Each robot wrist holds two short shafts that join a mitre gear to a belt pulley, 3,000 a year in all. Stations count from the gear's apex: the gear, module 1.5 with 18 teeth 6 mm long, has its 10 mm bore from 10.4 to 22.5 mm, with a 0.5 mm shim behind it, and its teeth reach forward to 8.5 mm; two 15 × 32 × 9 ball bearings lie at 26 to 35 and 56 to 65 mm; the pulley, bore 12 mm, spans 70 to 83 mm. Gear and pulley are each driven by a 3 × 3 × 8 key and must come off for service, and the shim must set the gear's place exactly. The shaft turns at up to 5,250 rpm and carries 1.4 Nm at peak; the gear runs in a closed, greased room.

Everything goes on from the two ends, so the diameters fall away from the middle: 19 mm between the bearings, 15 mm in their seats, then 10 mm for the gear and 12 mm for the pulley. The 19 mm collar, from 35 to 56 mm, is the shoulder for both inner rings. The step at 23 mm backs the shim, and the one at 70 mm backs the pulley.

The shaft ends 0.6 mm inside the gear's face and 0.5 mm inside the pulley's. An M4 and an M5 end screw can therefore draw each hub tight against its step.

The weakest section is the gear seat with its key slot 1.8 mm deep. Taken as a bar of 8.2 mm, it sees 16 × 1,400 / (π × 8.2³) = 13 MPa of shear, or about 14 with the end screw's thread bored out. The teeth also bend it: at their mean radius of 11.4 mm they push with 1,400 / 11.4 = 123 N, 9.6 mm ahead of the slot's inner end. That makes 32 × 123 × 9.6 / (π × 8.2³) = 22 MPa, or 23 with the thread, and √(23² + 3 × 14²) = 33 MPa together. Even tripled for the slot's corners, this stays well under the 250 MPa or so that C45 bears in reversed bending, so plain C45 is enough. I turn it from both ends, mill the two key slots, and grind the seats of the gear and the bearings, whose fits matter at this speed.

A groove 0.2 mm deep runs round the gear seat from 22 to 23 mm, and the grinding wheel runs out in it. Without it the wheel would leave a corner of about 0.2 mm at the step, and the shim, whose bore clears the seat by only 0.05 mm a side, would ride on it, some 0.07 mm off the step. I turn the groove with a tool whose corner is 0.1 mm at most, so what that leaves stays below the seat. The groove leaves a bar of 9.6 mm. At the step, 11.6 mm behind the teeth's push, the same sums give 17 MPa of bending and 8 MPa of shear with the thread's hole, or 22 MPa together, so the key slot stays the weakest place.

CAD program (build123d, mm):

```python
"""Bevel shaft."""

from typing import NamedTuple
from build123d import *

X, Y, Z, ORIGIN = Vector(1, 0, 0), Vector(0, 1, 0), Vector(0, 0, 1), Vector()
PITCH = {3: 0.5, 4: 0.7, 5: 0.8, 6: 1, 8: 1.25, 10: 1.5, 12: 1.75, 16: 2}
PLAY = 0.04  # comes off the pulley's seat


def journal(d):
    """A ground seat, k5."""
    return d + (0.01 if d > 18 else 0.005)


def facing(origin, out, along=None):
    """The plane at origin that looks toward out. Its x is the piece's x, or y where it looks along x."""
    out = Vector(out)
    return Plane(origin, x_dir=along or (Y if abs(out.X) > 0.99 else X - out * out.X), z_dir=out)


def seated(origin, out, along=None):
    return facing(origin, out, along).location


def outline(points, plane=Plane.XY):
    """A closed outline through corners (u, v), rounded corners (u, v, radius), and lists of points that lie on a smooth curve."""
    runs = [[q[:2] for q in p] if isinstance(p, list) else [p[:2]] for p in points]
    with BuildSketch(plane) as sketch:
        with BuildLine():
            for run, after in zip(runs, runs[1:] + runs[:1]):
                if len(run) > 1:
                    Spline(*run)
                Line(run[-1], after[0])
        make_face()
        for u, v, radius in (p for p in points if isinstance(p, tuple) and len(p) == 3):
            fillet(sketch.vertices().sort_by_distance((u, v, 0))[0], radius)
    return sketch.sketch


def turn(profile, origin=ORIGIN, axis=Z, mode=Mode.ADD):
    """Revolves a profile of (radius, station) about an axis."""
    plane = facing(origin, axis)
    revolve(outline(profile, Plane(origin, x_dir=plane.x_dir, z_dir=-plane.y_dir)), Axis(origin, axis), mode=mode)


def revolved(profile, origin=ORIGIN, axis=Z):
    with BuildPart() as part:
        turn(profile, origin, axis)
    return part.part


class Holes(NamedTuple):
    """Holes that enter at spots and run against out. kind: drilled, tapped or reamed; sink: a counterbore (d, depth)."""
    spots: list
    out: Vector
    d: float
    depth: float
    kind: str = "drilled"
    through: bool = False
    sink: tuple = ()

    @property
    def pilot(self):
        return round(self.d - PITCH[self.d], 1) if self.kind == "tapped" else self.d - 0.2 * (self.kind == "reamed")

    @property
    def pilot_depth(self):
        return self.depth + (0 if self.through else 3 * PITCH[self.d] if self.kind == "tapped" else self.kind == "reamed")

    def solids(self):
        steps = [(self.d, self.depth), *([(self.pilot, self.pilot_depth)] * (self.pilot_depth > self.depth)), *([self.sink] * bool(self.sink))]
        return [Solid.make_cylinder(d / 2, depth, facing(p, -self.out)) for p in self.spots for d, depth in steps]

    def seats(self, lift=0):
        """Where the screws' heads bear."""
        return [seated(p + self.out * (lift - (self.sink[1] if self.sink else 0)), self.out) for p in self.spots]

    def threads(self):
        return [{"male": False, "d": self.d, "pitch": PITCH[self.d], "from": tuple(p), "to": tuple(p - self.out * self.depth)} for p in self.spots]


def tapped(spots, out, size, depth, through=False):
    return Holes([Vector(p) for p in spots], out, size, depth, "tapped", through)


class Cut(NamedTuple):
    """What a cutter takes away above a floor. d, island: its diameters, if it is round; lead: the chamfer at its mouth."""
    floor: Plane
    shape: Sketch
    height: float
    d: float = 0
    island: float = 0
    lead: float = 0

    def solids(self):
        body = [Solid.extrude(self.floor * face, self.floor.z_dir * self.height) for face in self.shape.faces()]
        if self.lead and self.island:
            r, top = self.island / 2, self.height
            body.append(self.floor.location * revolved([(r - self.lead, top), (r + 1, top - self.lead - 1), (r + 1, top)]))
        elif self.lead:
            body.append(Solid.make_cone(self.d / 2 - self.lead, self.d / 2 + self.lead, 2 * self.lead, self.floor.offset(self.height - 2 * self.lead)))
        return body


def machine(features):
    for feature in features.values() if isinstance(features, dict) else features:
        add(feature.solids(), mode=Mode.SUBTRACT)


SHAFT_BEARING, SHAFT_BEARINGS_AT = (15, 32, 9), (-26, -56)  # 6002


class Key(NamedTuple):
    """Parallel key, DIN 6885. sunk: its depth in the shaft."""
    width: float
    height: float
    length: float
    sunk: float

    def reach(self, shaft):
        """From the axis to the floor of the hub's keyway."""
        return shaft / 2 - self.sunk + self.height + 0.2


SMALL_KEY = Key(3, 3, 8, 1.8)


def key_slot(key, shaft, station):
    """The key's seat, on the +x side of a shaft along z."""
    with BuildSketch() as sketch:
        SlotOverall(key.length, key.width)
    return Cut(facing((shaft / 2 - key.sunk, 0, station), X, Z), sketch.sketch, key.sunk + 1)


BELT_WIDTH = 9
PULLEY_FACE = BELT_WIDTH + 2
PULLEY_RIM = 2
A6_END = 10
SMALL_BEVEL_BACK = 23
BEVEL_NOSE = 11


def nose_thread(station, out):
    """For the screw that holds a small mitre gear on its shaft."""
    return tapped([Z * station], out, 4, 10)


PULLEY_AT, PULLEY_SEAT, PULLEY_LENGTH = 70, 12, PULLEY_RIM + PULLEY_FACE
BEVEL_SHAFT_END = PULLEY_AT + PULLEY_LENGTH - 0.5
BEVEL_SHAFT_STEPS = [(journal(A6_END), BEVEL_NOSE, SMALL_BEVEL_BACK), (journal(SHAFT_BEARING[0]), SMALL_BEVEL_BACK, SHAFT_BEARING[2] - SHAFT_BEARINGS_AT[0]), (19, SHAFT_BEARING[2] - SHAFT_BEARINGS_AT[0], -SHAFT_BEARINGS_AT[1]), (journal(SHAFT_BEARING[0]), -SHAFT_BEARINGS_AT[1], PULLEY_AT), (PULLEY_SEAT - PLAY, PULLEY_AT, BEVEL_SHAFT_END)]
BEVEL_SHAFT_PROFILE = [(0, BEVEL_NOSE), *[p for k, (d, a, b) in enumerate(BEVEL_SHAFT_STEPS) for p in ([(d / 2 - 0.4, a), (d / 2, a + 0.4)] if k < 2 else [(d / 2, a)]) + ([(d / 2, b - 0.4), (d / 2 - 0.4, b)] if k > 2 else [(d / 2, b)])], (0, BEVEL_SHAFT_END)]
BEVEL_SHAFT_KEYS = [(A6_END, 17), (PULLEY_SEAT, PULLEY_AT + 6)]
BEVEL_SHAFT_SLOTS = [key_slot(SMALL_KEY, d, z) for d, z in BEVEL_SHAFT_KEYS]
BEVEL_SHAFT_THREADS = [tapped([Z * BEVEL_SHAFT_END], Z, 5, 10), nose_thread(BEVEL_NOSE, -Z)]
# The wheel that grinds the gear's seat runs out in this groove, so the shim lies flat on its step
RELIEF_DEEP, RELIEF_WIDE = 0.2, 1
RELIEF_FLOOR, RELIEF_AT = journal(A6_END) / 2 - RELIEF_DEEP, SMALL_BEVEL_BACK - RELIEF_WIDE
BEVEL_SHAFT_RELIEF = [(RELIEF_FLOOR, RELIEF_AT), (A6_END / 2 + 1, RELIEF_AT), (A6_END / 2 + 1, SMALL_BEVEL_BACK), (RELIEF_FLOOR, SMALL_BEVEL_BACK)]
profile = BEVEL_SHAFT_PROFILE
slots = BEVEL_SHAFT_SLOTS + BEVEL_SHAFT_THREADS

with BuildPart() as part:
    turn(profile)
    turn(BEVEL_SHAFT_RELIEF, mode=Mode.SUBTRACT)
    machine(slots)

result = part.part
```
